A magnet rotor needs somewhere to take off weight when it is balanced. Give me a plate for each end of its core.

From the shaft's axis: the core is 111 mm across, on a 40.06 mm shaft seat, and has eight 24 mm windows on a 76 mm circle, which must stay open to keep inertia down. The core's rear half, windows and all, is turned 2.5 degrees from its front half. Magnets 3.5 mm thick surround the core, out to 59 mm radius. The plate touches their ends, so it must not short their field, and should stop them from creeping endwise. The front plate is nipped between the core and a 44 mm shaft collar. The whole rotor is later pushed through a 120 mm stator bore.

The plates turn at 3,000 rpm. Two per motor makes 24,000 a year.

Brass C260 is non-magnetic, so it can lie across the magnets' ends without shorting them, and it is dense enough that small holes matter. The plate is flat and stamped from 1.5 mm sheet in one stroke.

At 116 mm across, it covers 2.5 mm of the magnets' 3.5 mm and still leaves 2 mm a side in the stator bore. The 40.2 mm hole slips over the shaft seat; the plate is bonded to the core.

The eight 24 mm windows repeat those of the core. The rear plate is bonded on 2.5 degrees round from the front one, to match its half. Outside the windows an 8 mm rim stays solid. Its outer 2.5 mm lies over the brittle magnets, so only the 5.5 mm over the core may be drilled. One 4 mm hole at 53 mm radius ends 0.5 mm short of the magnets and removes 0.16 g, which corrects about 8.5 g mm.

The part in CadQuery (millimetres):

```python
"""Balancing plate."""

from math import cos, radians, sin
import cadquery as cq

POLES = 8
STAGGER = 2.5
WINDOW_D, WINDOW_PCD, BALANCE_D, BALANCE_BORE, BALANCE_T = 24, 76, 116, 40.2, 1.5


def polar(r, angle):
    return r * cos(radians(angle)), r * sin(radians(angle))


def circle_of(pcd, count, angle):
    return [polar(pcd / 2, angle + k * 360 / count) for k in range(count)]


POLE_ANGLE = -STAGGER / 2  # half the angle between the windows of the core's two halves; the rear plate is fitted turned by STAGGER
WINDOWS = circle_of(WINDOW_PCD, POLES, POLE_ANGLE)  # one under the middle of each pole, where no flux passes

result = (
    cq.Workplane("XY")
    .circle(BALANCE_D / 2)
    .circle(BALANCE_BORE / 2)
    .pushPoints(WINDOWS)
    .circle(WINDOW_D / 2)
    .extrude(BALANCE_T)
)
```
